This piece tops the welded pedestal of a welding robot and carries the robot's base. Take the middle of the joint with the base as datum, X forward.

The base has a foot 370 mm square, with four M16 bolts on a 320 mm square, nutted from below. Two 12 mm pins at X 170, Y ±132 locate it and reach 12 mm down. The base is hollow: inside a 290 mm circle nothing comes lower than 6 mm above the joint. Below stands a 250 mm square steel tube, 8 mm wall, 20 mm corner radii, centred.

The robot tilts the joint with up to 2,450 N m. The base must sit flat although the pedestal is welded. Yearly need: 400.

Welding pulls a plate out of flat, so the seat has to be machined afterwards. I laser-cut S235 plate 22 mm thick, weld it to the tube, and then face it to 20 mm. An island 260 mm across stays at full height, where the mill holds the plate; it stands 2 mm up into the base's hollow and touches nothing. The middle is open, 180 mm across.

The bolt holes, 18 mm, and the pin holes are also made after welding, in a jig, so that their pattern is true. The pin holes are reamed and blind, 13 mm deep, so the pins can't drop through.

Tilted corner to corner, the joint loads one bolt with 2,450 / 0.45 = 5.4 kN. It pulls about 58 mm outside the tube's corner, which bends a 100 mm strip of the 20 mm plate with about 47 MPa.

The part in build123d (millimetres):

```python
"""Top plate. The origin is the middle of its underside, 20 mm below the joint with the base."""

import math
from collections import namedtuple
from build123d import *

STOCK = 3
PITCH = {3: 0.5, 4: 0.7, 5: 0.8, 6: 1, 8: 1.25, 10: 1.5, 12: 1.75, 16: 2, 20: 1.5, 25: 1.5}
CLEAR = {3: 3.4, 4: 4.5, 5: 5.5, 6: 6.6, 8: 9, 10: 11, 12: 13.5, 16: 18}
LEAD_IN = 0.5
PLATE_CHAMFER = 0.5  # round the rims of the pedestal's plates
RAMP_ANGLE, RAMP_L = 20, 3  # leads an O-ring into its bore
SLIP = 0.04  # off the diameter of a spigot that slides into its bore
NOTCH_W = 6
Holes = namedtuple("Holes", "face at d depth kind through sink", defaults=("plain", True, None))
Bores = namedtuple("Bores", "face steps")
Flat = namedtuple("Flat", "face size r deep")
Notch = namedtuple("Notch", "face start end deep")
PinSlot = namedtuple("PinSlot", "face at d deep")


def facing(way, x=0, y=0, z=0):
    """The plane through a point that looks along an axis, such as "-Y"."""
    normal = Vector(*[(way[1] == axis) * (1 if way[0] == "+" else -1) for axis in "XYZ"])
    return Plane((x, y, z), x_dir=(0, 1, 0) if way[1] == "X" else (1, 0, 0), z_dir=normal)


def grid_of(w, h):
    return [(a * w / 2, b * h / 2) for a, b in ((1, 1), (-1, 1), (-1, -1), (1, -1))]


def slot_ends(slot):
    """The two end circles of a dowel's slot, 1 to each side of it."""
    at = Vector(*slot.at)
    return [(*tuple(at + at.normalized() * way)[:2], (slot.d + SLIP) / 2) for way in (-1, 1)]


TOP = facing("+Z")
TOP_PLATE_T = 20
TOP_PLATE_RAW = 22
FLANGE = 370
VENT, ISLAND_D = 60, 260  # the top plate is faced round an island, where the mill holds it
FOOT_BOLTS = grid_of(320, 320)
FOOT_PINS, PIN_DEEP = [(170, 132), (170, -132)], 12
TOP_PLATE_PINS = Holes(TOP.offset(TOP_PLATE_T), FOOT_PINS, 12, PIN_DEEP + 1, "ream", False)


def spun(profile, at=Plane.XY):
    """A solid of revolution about the plane's Z from (radius, z) corners."""
    points = [Vector(r, 0, z) for k, (r, z) in enumerate(profile) if (r, z) != profile[k - 1]]
    return Solid.revolve(Face(Wire.make_polygon(points)), 360, Axis.Z).moved(at.location)


def rod(d, z0, z1, at=Plane.XY):
    return Solid.make_cylinder(d / 2, z1 - z0, at.offset(z0))


def oblong(x0, x1, y0, y1, r):
    return [(x1 - r, y0 + r, r), (x1 - r, y1 - r, r), (x0 + r, y1 - r, r), (x0 + r, y0 + r, r)]


def centred(w, h, r):
    return oblong(-w / 2, w / 2, -h / 2, h / 2, r)


def around(circles, inset=0):
    """The outline that a belt takes round the circles (x, y, radius), counter-clockwise."""
    circles = [(Vector(x, y), r - inset) for x, y, r in circles]
    normals = []
    for (a, ra), (b, rb) in zip(circles, circles[1:] + circles[:1]):
        way = b - a
        normals.append(math.atan2(way.Y, way.X) - math.acos((ra - rb) / way.length))
    on = lambda k, angle: circles[k][0] + Vector(math.cos(angle), math.sin(angle)) * circles[k][1]
    edges = []
    for k, (_, r) in enumerate(circles):
        if abs(r) > 1e-9:
            sweep = (normals[k] - normals[k - 1]) % math.tau - (math.tau if r < 0 else 0)
            edges.append(Edge.make_three_point_arc(*(on(k, normals[k - 1] + sweep * f) for f in (0, 0.5, 1))))
        edges.append(Edge.make_line(on(k, normals[k]), on((k + 1) % len(circles), normals[k])))
    return Wire(edges)


def plate(circles, z0, z1, at=Plane.XY, inset=0):
    return Solid.extrude(Face(around(circles, inset)).moved(at.offset(z0).location), at.z_dir * (z1 - z0))


def hole_shape(holes):
    """One hole of a pattern, from its face down; a blind thread ends in its tap drill."""
    r, deep = holes.d / 2, -holes.depth
    profile = [(0, 0), (holes.sink[0] / 2, 0), (holes.sink[0] / 2, -holes.sink[1]), (r, -holes.sink[1])] if holes.sink else [(0, 0), (r, 0)]
    profile.append((r, deep))
    if holes.through:
        return spun(profile + [(0, deep)])
    if holes.kind == "tap":
        r, end = r - PITCH[holes.d] / 2, deep - 3 * PITCH[holes.d]
        profile += [(r, deep), (r, end)]
        deep = end
    return spun(profile + [(0, deep - r * math.tan(math.radians(20)))])


def bore_shape(bores, above=STOCK + 2):
    """Stepped bores, cut from above their face so that the casting's stock goes too."""
    profile, level = [(0, above)], above
    for d, depth, *fit in bores.steps:
        mouth = min(level, 0)
        wide, long = (RAMP_L * math.tan(math.radians(RAMP_ANGLE)), RAMP_L) if fit == ["seal"] else (LEAD_IN, LEAD_IN)
        profile += [(d / 2 + wide, level), (d / 2 + wide, mouth), (d / 2, mouth - long)] if fit else [(d / 2, level)]
        profile.append((d / 2, -depth))
        level = -depth
    return spun(profile + [(0, level)], bores.face)


def places(holes, lift=0):
    return [holes.face.location * Pos(x, y, lift) for x, y in holes.at]


def machine(*features):
    """Cuts flats, notches, slots, bores and hole patterns from the piece that is being built."""
    for flat in (f for f in features if isinstance(f, Flat)):
        add(plate(centred(*flat.size, flat.r), 0, flat.deep, flat.face), mode=Mode.SUBTRACT)
    for notch in (f for f in features if isinstance(f, Notch)):
        add(plate([(*notch.start, NOTCH_W / 2), (*notch.end, NOTCH_W / 2)], -notch.deep, STOCK, notch.face), mode=Mode.SUBTRACT)
    for slot in (f for f in features if isinstance(f, PinSlot)):
        add(plate(slot_ends(slot), -slot.deep, STOCK, slot.face), mode=Mode.SUBTRACT)
    for cuts in ([bore_shape(f) for f in features if isinstance(f, Bores)],
                 [hole_shape(f).moved(place) for f in features if isinstance(f, Holes) for place in places(f)]):
        if cuts:
            add(cuts, mode=Mode.SUBTRACT)


with BuildPart() as part:
    add(plate(centred(FLANGE, FLANGE, 20), 0, TOP_PLATE_T))
    chamfer(part.edges().filter_by(Plane.XY), PLATE_CHAMFER)
    add(rod(ISLAND_D, 0, TOP_PLATE_RAW))
    machine(Holes(TOP.offset(TOP_PLATE_T), FOOT_BOLTS, CLEAR[16], TOP_PLATE_T), Holes(TOP.offset(TOP_PLATE_RAW), [(0, 0)], 3 * VENT, TOP_PLATE_RAW), TOP_PLATE_PINS)

result = part.part
```
